This stopcock body must show air bubbles. It holds a rotating plug, an adapter that swivels on its 0° arm, and lines or caps on ISO 80369-7 female Luer locks at 180° and 270° (mouth Ø4.27 to 4.315 mm, 6% taper, 7.5 deep; two-start thread Ø7.8, lead 5, hub Ø6.73 at most). From the crossing of plug axis and port plane, the plug is Ø8, widening 3% upward, with Ø2 ways, a step at −2.2, a Ø6.8 skirt with a Ø7.4 barb at −4.8, and eight 0.1 mm notches in a Ø8.4 band at 3.2 to 5; the adapter has bores of Ø6.4 at 6.8 to 7.9, Ø6.1 at 13.1 to 15.8 and Ø4.2 on to 16.6, a Ø5.66 lip at 5.6 to 6.8, and a 4 × 1.2 O-ring. It bears 2 bar, 35 N pull, 20 N sideways at 26.2, lipids and alcohol; 20 million yearly.

Bubbles must show, and lipids and alcohol rule out polycarbonate, so I use clear copolyester. It is injection moulded and parted on the plane of the ports, which puts both outside threads in the tool halves. The lower half must also draw off the barrel, so the foot has no rim: one of Ø11.2 would lock there by 0.32 mm a side. Instead the barrel narrows from Ø10.56 at the port plane to Ø10.48 at the foot, which still leaves a 1.29 mm wall round the Ø7.9 recess for the barb. Its side is crowned to a 400 mm radius, because two plain cones would meet in a crease across the blend of the adapter's arm. As on the round arms, the draft starts from nothing at the parting line; it reaches 0.6° 4 mm away.

The bore is 0.06 mm smaller than the plug, to seal by pressure. Below it a ring of Ø7.0 does two jobs: its top seats the plug's step at −2.2 mm, and its underside at −4.7 stops the barb. Eight ribs in the mouth reach in to Ø8.2, just to the bottom of the notches, so they rest unloaded.

The adapter's arm has journals of Ø6.34 and Ø6.04, which leave 0.06 mm of play, and a Ø4.1 pilot that stretches the O-ring by 2.5%. The side load acts 20.9 mm from the barrel: 418 N mm on the Ø5.6 root gives 25 MPa, and a 0.9 mm blend eases the corner. Between the journals a ribbed Ø5 shank avoids a thick section that would sink.

The model, in build123d:

```python
"""Housing."""

from build123d import *

LUER_TAPER, LUER_LENGTH = 0.06, 7.6
FEMALE_MOUTH_D = 4.29
THREAD_PITCH, THREAD_STARTS, FLANK = 2.5, 2, 0.5  # FLANK: along the axis for each mm of depth
PORT_THREAD_D, HUB_D, PORT_RIDGE_W, PORT_TURNS = 7.8, 6.6, 0.35, 0.75
PLUG_PRESS = 0.06
PLAY = 0.1  # a small gap
DRAFT = 0.01  # a side, for each mm of depth
EDGE, LEAD_IN = 0.3, 0.5
FEMALE_WAYS = (180, 270)
BARREL_D, BARREL_TOP, BARREL_FOOT = 10.6, 5.0, -5.8
BARREL_CROWN = 400  # rounds the barrel's side at the parting plane, far enough to span the swivel arm's blend
NECK_D, NECK_END, NECK_RIB_D, RIB_T = 4.8, 5.4, 5.8, 0.9
PLUG_D, PLUG_TAPER, PASSAGE_D = 8.0, 0.03, 2.0
SEAT_Z, CATCH_Z, RING_D, RECESS_D = -2.2, -4.7, 7.0, 7.9  # the ring that seats and retains the plug
HUB_START, PORT_END, PORT_THREAD_END = 7.6, 14.6, 14.0
CLICKS, CLICK_D, CLICK_DEPTH, CLICK_Z = 8, 8.2, 0.1, 3.0
CLICK_RIB_R = 2.0
STUB_D, STUB_BLEND, COLLAR_L, SHANK_D, LAND_L, PILOT_L = 5.6, 0.9, 1.1, 5.0, 1.2, 0.8
SLEEVE_BORE, SWIVEL_PLAY, END_PLAY, LIP_ROUND = 6.4, 0.06, 0.05, 0.25
PILOT_D = 4.1
GLAND_D = 6.1
GLAND_W = 1.5
WAY_D = 2.0
NUT_MOUTH = 24.8
NUT_L = 19.2
SLEEVE_BEVEL = 1.2
NUT_FLOOR = 8.2
THREAD_LEAD = THREAD_PITCH * THREAD_STARTS
SOCKET_FLOOR, PORT_THREAD_START = PORT_END - LUER_LENGTH, PORT_THREAD_END - PORT_TURNS * THREAD_LEAD
LIP_Z = NUT_L - SLEEVE_BEVEL
GLAND_Z = NUT_FLOOR + PILOT_L
COLLAR_AT, GLAND_AT, ARM_END = NUT_MOUTH - LIP_Z, NUT_MOUTH - GLAND_Z - GLAND_W, NUT_MOUTH - NUT_FLOOR - END_PLAY
BAND_D = CLICK_D + 2 * CLICK_DEPTH


def barrel_r(z):
    return BARREL_D / 2 - DRAFT * abs(z)


def plug_r(z):
    return (PLUG_D + PLUG_TAPER * z) / 2


def bore_r(z):
    return plug_r(z) - PLUG_PRESS / 2


def socket_r(depth):
    return (FEMALE_MOUTH_D - LUER_TAPER * depth) / 2


def turned(*corners, axis=Axis.Z):
    """A half section revolved: corners (r, z) about Z or (x, r) about X; a third number rounds that corner."""
    with BuildPart() as solid:
        with BuildSketch(Plane.XZ) as section:
            Polygon(*[corner[:2] for corner in corners], align=None)
            for u, v, radius in (corner for corner in corners if len(corner) == 3):
                fillet(section.vertices().sort_by_distance((u, v))[0], radius)
        revolve(axis=axis)
    return solid.part


def cross_ribs(start, end, d):
    """Four drafted ribs along X, in and square to the plane of the ports."""
    with BuildPart() as ribs:
        with BuildSketch(Plane.YZ.offset(start)):
            with PolarLocations(0, 4):
                Polygon((0, -0.7 * RIB_T), (d, -0.3 * RIB_T), (d, 0.3 * RIB_T), (0, 0.7 * RIB_T), align=None)
            Circle(d / 2, mode=Mode.INTERSECT)
        extrude(amount=end - start)
    return ribs.part


def thread_ridges(root_d, crest_d, width, flank, start, turns):
    """The ridges of a right-hand Luer lock thread about Z, sunk a little into their wall."""
    root, crest = root_d / 2 + (PLAY if root_d > crest_d else -PLAY), crest_d / 2
    foot = width / 2 + flank * abs(root - crest)
    with BuildPart() as ridge:
        with BuildSketch(Plane.XZ):
            Polygon((root, -foot), (crest, -width / 2), (crest, width / 2), (root, foot), align=None)
        sweep(path=Edge.make_helix(THREAD_LEAD, turns * THREAD_LEAD, crest), is_frenet=True)
    return [Pos(0, 0, start) * Rot(0, 0, 360 * k / THREAD_STARTS) * ridge.part for k in range(THREAD_STARTS)]


def barrel_bore():
    """Mouth with the detent's ribs, sealing taper, seat and ring, each with its lead-in."""
    mouth, throat, ring = (BAND_D + PLAY) / 2, plug_r(BARREL_TOP), RING_D / 2
    with BuildPart() as bore:
        add(turned((0, BARREL_TOP), (mouth + PLAY, BARREL_TOP), (throat, BARREL_TOP - EDGE), (throat, CLICK_Z), (bore_r(CLICK_Z - EDGE), CLICK_Z - EDGE),
                   (bore_r(SEAT_Z), SEAT_Z), (ring + 2 * PLAY, SEAT_Z), (ring + DRAFT * (SEAT_Z - CATCH_Z), SEAT_Z - LEAD_IN), (ring, CATCH_Z), (0, CATCH_Z)))
        with BuildSketch(Plane.XY.offset(CLICK_Z)):
            Circle(mouth)
            with PolarLocations(CLICK_D / 2 + CLICK_RIB_R, CLICKS):
                Circle(CLICK_RIB_R, mode=Mode.SUBTRACT)
        extrude(amount=BARREL_TOP - CLICK_Z)
    return bore.part


def socket():
    """Female Luer with its lead-in, which narrows through a steeper cone to its hole in the barrel."""
    return turned((0, 0), (0, PASSAGE_D / 2 - DRAFT * NECK_END), (NECK_END, PASSAGE_D / 2), (SOCKET_FLOOR, socket_r(LUER_LENGTH)),
                  (PORT_END - LEAD_IN, socket_r(LEAD_IN)), (PORT_END, socket_r(0) + LEAD_IN / 2), (PORT_END, 0), axis=Axis.X)


def outlet():
    return turned((0, 0), (0, WAY_D / 2 - DRAFT * ARM_END), (ARM_END, WAY_D / 2), (ARM_END, 0), axis=Axis.X)


collar, land = (SLEEVE_BORE - SWIVEL_PLAY) / 2, (GLAND_D - SWIVEL_PLAY) / 2
with BuildPart() as female_arm:
    # Neck, hub and Luer lock thread
    add(turned((0, 0), (0, NECK_D / 2), (NECK_END, NECK_D / 2, 1.0), (HUB_START, HUB_D / 2), (PORT_END, HUB_D / 2), (PORT_END, 0), axis=Axis.X))
    with Locations(Rot(0, 90, 0)):
        add(thread_ridges(HUB_D, PORT_THREAD_D, PORT_RIDGE_W, FLANK, PORT_THREAD_START, PORT_TURNS))
    add(cross_ribs(0, HUB_START, NECK_RIB_D))
with BuildPart() as housing:
    # Barrel, which narrows both ways from the plane of the ports, where the tool parts
    with Locations(Rot(0, 0, 90)):
        add(turned((0, BARREL_FOOT), (barrel_r(BARREL_FOOT), BARREL_FOOT, EDGE), (barrel_r(0), 0, BARREL_CROWN),
                   (barrel_r(BARREL_TOP), BARREL_TOP, EDGE), (0, BARREL_TOP)))
    # Swivel arm: stub, collar and land as the adapter's two journals, a ribbed shank between them, and the pilot that carries the O-ring
    with Locations(Rot(90, 0, 0)):
        add(turned((0, 0), (0, STUB_D / 2), (COLLAR_AT, STUB_D / 2, LIP_ROUND), (COLLAR_AT, collar), (COLLAR_AT + COLLAR_L, collar),
                   (COLLAR_AT + 2 * COLLAR_L, SHANK_D / 2, 1.0), (GLAND_AT - LAND_L - LEAD_IN, SHANK_D / 2), (GLAND_AT - LAND_L, land), (GLAND_AT, land, EDGE / 2),
                   (GLAND_AT, PILOT_D / 2, EDGE / 2), (ARM_END, PILOT_D / 2, EDGE), (ARM_END, 0), axis=Axis.X))
    fillet(housing.edges(Select.NEW).filter_by_position(Axis.X, PLUG_D / 2, BARREL_D / 2).filter_by(GeomType.BSPLINE), STUB_BLEND)
    add(cross_ribs(COLLAR_AT + COLLAR_L, GLAND_AT - LAND_L, GLAND_D - EDGE))
    with Locations(*[Rot(0, 0, way) for way in FEMALE_WAYS]):
        add(female_arm.part)
        add(socket(), mode=Mode.SUBTRACT)
    add(outlet(), mode=Mode.SUBTRACT)
    add(barrel_bore(), mode=Mode.SUBTRACT)
    # Recess for the plug's barb
    with BuildSketch(Plane.XY.offset(BARREL_FOOT)):
        Circle(RECESS_D / 2)
    extrude(amount=CATCH_Z - BARREL_FOOT, mode=Mode.SUBTRACT)

result = housing.part
```
